- Insulating body that holds sixteen contact pins upright on a circuit board, where the leads of drive-activity lamps plug in.
- Pins: 0.64 mm square, two rows of eight on a 2.54 mm grid, tops 9.5 mm above the board. The lead's sockets need at least 5 mm of bare pin.
- Board holes: 1.0 mm, one under each pin, soldered from below. Solder must be able to rise and flux to be washed out, so keep at least 0.8 mm open above every hole.
- Room: from the centre of the pin field, the next connector starts 10.5 mm away along the rows.
- Service: 55 °C air; rarely unplugged.
- Quantity: 50,000 a year.

Sixteen pins on a standard grid are a catalogue item, so this is a bought header with a moulded PBT body, which takes soldering heat.

The body is 5.08 × 20.32 mm, one grid square per pin, and ends 0.34 mm short of the next connector. It is 2.54 mm thick, so each pin is gripped along nearly four times its own width. The square holes match the pins at 0.64 mm.

To keep the solder holes open, the body stands 1 mm off the board on a single rib between the rows. The rib is 0.64 mm wide and its sides stay 0.45 mm clear of the holes. The body's top is then 3.54 mm up, which leaves 5.96 mm of bare pin.

Rounded corners on every pair of squares leave small notches along both sides, where a longer strip can be cut to length.

The part in FreeCAD (millimetres):

```python
"""Activity header."""

import FreeCAD as App
import Part
from FreeCAD import Vector

HEADER_PITCH = 2.54
HEADER_PIN = 0.64
ACTIVITY_WAYS = 8
ACTIVITY_LIFT = 1
rows = 2
ways = ACTIVITY_WAYS
lift = ACTIVITY_LIFT

width = rows * HEADER_PITCH
way = Part.makeBox(
    width, HEADER_PITCH, HEADER_PITCH, Vector(-width / 2, -HEADER_PITCH / 2, lift)
)
upright = [e for e in way.Edges if e.BoundBox.ZLength > HEADER_PITCH / 2]
way = way.makeFillet(0.5, upright)

parts = [
    way.translated(Vector(0, (i - (ways - 1) / 2) * HEADER_PITCH, 0))
    for i in range(ways)
]

if lift:
    # the rib that it stands on
    length = ways * HEADER_PITCH
    parts.append(
        Part.makeBox(HEADER_PIN, length, lift, Vector(-HEADER_PIN / 2, -length / 2, 0))
    )
header = parts[0].multiFuse(parts[1:]).removeSplitter()

pins = []
for i in range(rows):
    for j in range(ways):
        x = (i - (rows - 1) / 2) * HEADER_PITCH
        y = (j - (ways - 1) / 2) * HEADER_PITCH
        corner = Vector(x - HEADER_PIN / 2, y - HEADER_PIN / 2, lift)
        pins.append(Part.makeBox(HEADER_PIN, HEADER_PIN, HEADER_PITCH, corner))

result = header.cut(Part.makeCompound(pins)).removeSplitter()
Part.show(result)
```
